- Holds five loose cores, up to 1.6 mm thick each, against the underside of a crawler's deck, so they can't sag onto the motors. The cores run from left to right.
- Deck: 3 mm aluminium with two 4.5 mm holes, 18 apart fore and aft. The point midway between them on the underside is the datum. The deck's screws are M4 × 12, put in from above.
- A 37 mm gearmotor lies below, parallel to the cores. Its axis is 32 behind the datum and 20.8 below the deck.
- Load: the cores' weight and driving vibration only.
- The cores must not chafe, and they are laid in as the piece is fitted.
- 80 a year.

The piece is a small bridge hung under the deck: 9 wide, 27 long and 10 deep, with a channel in its top face. The deck closes the channel, so the cores are simply laid in before the screws go in. At 8 × 7 mm it holds five 1.6 mm cores loosely, and 3 mm of material remains beneath them.

Acetal is smooth and insulating, so vibration won't wear through a core. It also takes an M4 thread well enough for this load, which saves two nuts inside the hull. The screws reach up to 9 mm into the 10 mm depth, so no point sticks out below. There are 3 mm between channel and thread.

The rear lower corner passes the gearmotor by about 2.9 mm, so I don't make it deeper. It is milled from bar.

The part in build123d (millimetres):

```python
"""Cable saddle."""

from build123d import *

SADDLE_PITCH = 18
SADDLE_W, SADDLE_H, SADDLE_SLOT = 9, 10, 8
SIDES = (-1, 1)
TOP = (Align.CENTER, Align.CENTER, Align.MAX)

with BuildPart() as p:
    with BuildSketch():
        RectangleRounded(SADDLE_W, SADDLE_PITCH + SADDLE_W, 1.5)
    extrude(amount=-SADDLE_H)
    Box(SADDLE_W, SADDLE_SLOT, SADDLE_SLOT - 1, align=TOP, mode=Mode.SUBTRACT)
    with Locations(*[(0, s * SADDLE_PITCH / 2) for s in SIDES]):
        Hole(4 / 2, SADDLE_H)

result = p.part
```
